A tubular guard over a rover's deck, with cameras and antennas on its roof, stands on bent hoops that lean inward. Each hoop needs a prop near its knee.

Datum: centre of the prop's foot on a level 6061 plate; right-handed axes, x outboard, y toward the rover's end, z up.

- The hoop is 25 mm round 6061 tube. Its axis passes through (−41, 203, 174) with the direction (−0.106, −0.888, 0.447).
- Another tube stands on the same plate, 41 mm away in −y.
- A person may grab the prop and pull with 500 N across its middle, or load it with 500 N lengthwise.
- Both joints are permanent; outdoors.
- Two per rover, 20 a year. The opposite hand is a separate piece.

Grabbing governs: 500 N across the middle of 270 mm is 34 N m. A 6061-T6 tube of 22 mm with a 2 mm wall has a section modulus of 577 mm³ and sees 59 MPa. Lengthwise, 500 N over 126 mm² is only 4 MPa.

I keep the tube thinner than the 25 mm hoop, so its saddle does not wrap to the hoop's full width and a weld fits all round.

The foot is cut on a plane about 40 degrees from the tube's axis, to stand flat on the plate. Its footprint is about 34 mm long and leaves the neighbouring tube free. The upper end is notched with a 25 mm hole saw along the hoop's direction; the saw is wider than the tube, so the saddle's points end 5.9 mm short of the hoop's axis and need no trimming. Because the hoop leans, foot and notch are turned against each other, which is what makes the piece handed. It is painted with the guard.

Welded all round at both ends, a plain tube would be sealed, and its hot air would blow through the last of the weld. A 3 mm hole through the wall on its underside, 25 mm up the axis from the foot's centre, lets the air out. Its edge lies 10 mm from the foot's cut, clear of the weld; it is closed with sealant before painting.

The model, in OpenSCAD:

```openscad
// Left knee brace.
//
// The origin is the centre of the foot, as in the brief, but x runs up the tube, and z is square to it in the upright plane through it.
// The points below are measured on the rover, for the opposite hand, which is mirrored at the end.

$fn = 96;
eps = 0.01;

Z = [0, 0, 1];
TUBE = 38;
TOP_Z = 924;
CAGE = 25;
BRACE = 22;
BRACE_WALL = 2;
PAD_Z = TOP_Z + TUBE / 2;
CAGE_PAD_T = 8;
CAGE_FOOT_T = 5;
CAGE_Z = PAD_Z + CAGE_PAD_T + CAGE_FOOT_T;
CAGE_X = 490;
ROOF_X = 385;
ROOF_Z = 1398;
KNEE_Y = 824;
KNEE_Z = 1117;
ROOF_Y = 266;
BRACE_Y = 577;
THROUGH = 60;  // a notch that is cut right through

function unit(v) = v / norm(v);
function on_hoop(y, z) =
    [CAGE_X + (ROOF_X - CAGE_X) * (z - CAGE_Z) / (ROOF_Z - CAGE_Z), y, z];

KNEE = on_hoop(-KNEE_Y, KNEE_Z);
EAVE = on_hoop(-ROOF_Y, ROOF_Z);
RAFTER_WAY = unit(EAVE - KNEE);

// The brace runs from a to b
a = on_hoop(-BRACE_Y - 19, CAGE_Z);
b = KNEE + RAFTER_WAY * 28;
length = norm(b - a);

// Axes of the brace, and the rafter's direction along them
way = unit(b - a);
up = unit(Z - way * way[2]);
side = cross(up, way);
axis = [RAFTER_WAY * way, RAFTER_WAY * side, RAFTER_WAY * up];

module tube() {
    translate([-BRACE, 0, 0])
        rotate([0, 90, 0])
            difference() {
                cylinder(d = BRACE, h = length + BRACE);
                translate([0, 0, -eps])
                    cylinder(d = BRACE - 2 * BRACE_WALL, h = length + BRACE + 2 * eps);
            }
}

// Everything below the level plane that the foot is sawn on
module foot_cut() {
    size = 4 * BRACE;
    rotate([0, asin(way[2]), 0])
        translate([-size / 2, -size / 2, -size])
            cube(size);
}

// Hole saw along the rafter, carried on past the end of the tube
module notch(d) {
    translate([length, 0, 0])
        rotate([atan2(-axis[1], axis[2]), 0, 0])
            rotate([0, asin(axis[0]), 0])
                hull()
                    for (x = [0, BRACE])
                        translate([x, 0, 0])
                            cylinder(d = d, h = 2 * THROUGH, center = true);
}

// lets hot air out during welding; drilled from below as far as the axis, so through the lower wall only
module vent() {
    translate([25, 0, -BRACE])
        cylinder(d = 3, h = BRACE);
}

mirror([0, 1, 0])
    difference() {
        tube();
        foot_cut();
        notch(CAGE);
        vent();
    }
```
